A drone's lift motor needs its fixed core: the piece that joins stator, bearings and housing. Take z = 0 at the top of the housing's deck, on the rotor axis.

The deck is 2 mm thick, with a 23 mm centre hole and four 3.4 mm holes on a 30 mm circle at 45 degrees, reached from below. The stator stack has a 36 mm bore and must lie from z = 6 to 14; its windings hang lower outside a radius of 20 mm. Two bearings, 8 x 16 x 5, carry the shaft, one from z = 0 to 5 and one from 13 to 18. The shaft hangs on the lower bearing's inner ring, so 46 N of thrust pushes that bearing upward. The upper one takes the rotor's weight at rest.

Torque on the stator peaks at 1.25 N m. The air gap is only 0.35 mm, so concentricity matters most. Every gram flies. 1,200 a year, warm and damp in use.

With a 0.35 mm air gap, stator seat and bearing seats must share one axis. I turn the carrier from 6061-T6 bar, and cut the lower bearing seat while a collet holds the stator's seat.

A 22.94 mm spigot centres it in the deck. The foot is 38 mm across and 6 high, so its top is the stator's stop and it stays clear of the windings. The stator is bonded on a 35.96 mm seat: 1.25 N m at 18 mm radius is 69 N over some 900 mm², less than 0.1 MPa.

Both bearing seats are 15.99 mm. Between them the bore narrows to 14.5, which leaves a shoulder for each bearing: thrust pushes the lower one against its own, and the rotor's weight rests on the other.

A groove from 19 to 33.4 mm diameter separates the bearing tube from the stator's ring and saves about 15 g. Under it remain 4.5 mm of metal for the four M3 threads, one and a half diameters.

CAD program (CadQuery, mm):

```python
"""Stator carrier. The top of the housing's deck, z = 0 in the brief, lies at z = 7 here."""

import cadquery as cq

POD_Z = (-13, 7)
STATOR_BORE = 36
STATOR_Z = (13, 21)
CARRIER_D, CARRIER_SEAT_D, CARRIER_PILOT_D, CARRIER_PILOT_Z, CARRIER_WAIST, MOTOR_PCD = 38, STATOR_BORE - 0.04, 23, 5, 14.5, 30
CARRIER_TOP, CARRIER_GROOVE, CARRIER_GROOVE_Z = 25, (19, 33.4), 11.5
BEARING_W = 5
BEARING_SEAT = 15.99
BEARING_Z = (POD_Z[1], CARRIER_TOP - BEARING_W)


def carrier_outside():
    pilot, flange, seat, tube, deck = CARRIER_PILOT_D / 2 - 0.03, CARRIER_D / 2, CARRIER_SEAT_D / 2, CARRIER_GROOVE[0] / 2, POD_Z[1]
    return [(pilot - 0.5, CARRIER_PILOT_Z), (pilot, CARRIER_PILOT_Z + 0.5), (pilot, deck), (flange, deck), (flange, STATOR_Z[0]), (seat, STATOR_Z[0]),
            (seat, STATOR_Z[1] - 0.4), (seat - 0.4, STATOR_Z[1]), (tube, STATOR_Z[1]), (tube, CARRIER_TOP - 0.3), (tube - 0.3, CARRIER_TOP)]


def carrier_inside():
    seat, waist, low = BEARING_SEAT / 2, CARRIER_WAIST / 2, BEARING_Z[0] + BEARING_W
    return [(seat + 0.4, CARRIER_PILOT_Z), (seat, CARRIER_PILOT_Z + 0.4), (seat, low), (waist, low),
            (waist, BEARING_Z[1]), (seat, BEARING_Z[1]), (seat, CARRIER_TOP - 0.4), (seat + 0.4, CARRIER_TOP)]


carrier = (
    cq.Workplane("XZ")
    .polyline(carrier_outside() + carrier_inside()[::-1])
    .close()
    .revolve(360, (0, 0, 0), (0, 1, 0))
)

groove = (
    cq.Workplane("XY", origin=(0, 0, CARRIER_GROOVE_Z))
    .circle(CARRIER_GROOVE[1] / 2)
    .circle(CARRIER_GROOVE[0] / 2)
    .extrude(CARRIER_TOP)
)

screw_holes = (
    cq.Workplane("XY")
    .polarArray(MOTOR_PCD / 2, 45, 360, 4)
    .circle(3 / 2)
    .extrude(CARRIER_GROOVE_Z)
)

result = carrier.cut(groove).cut(screw_holes)
```
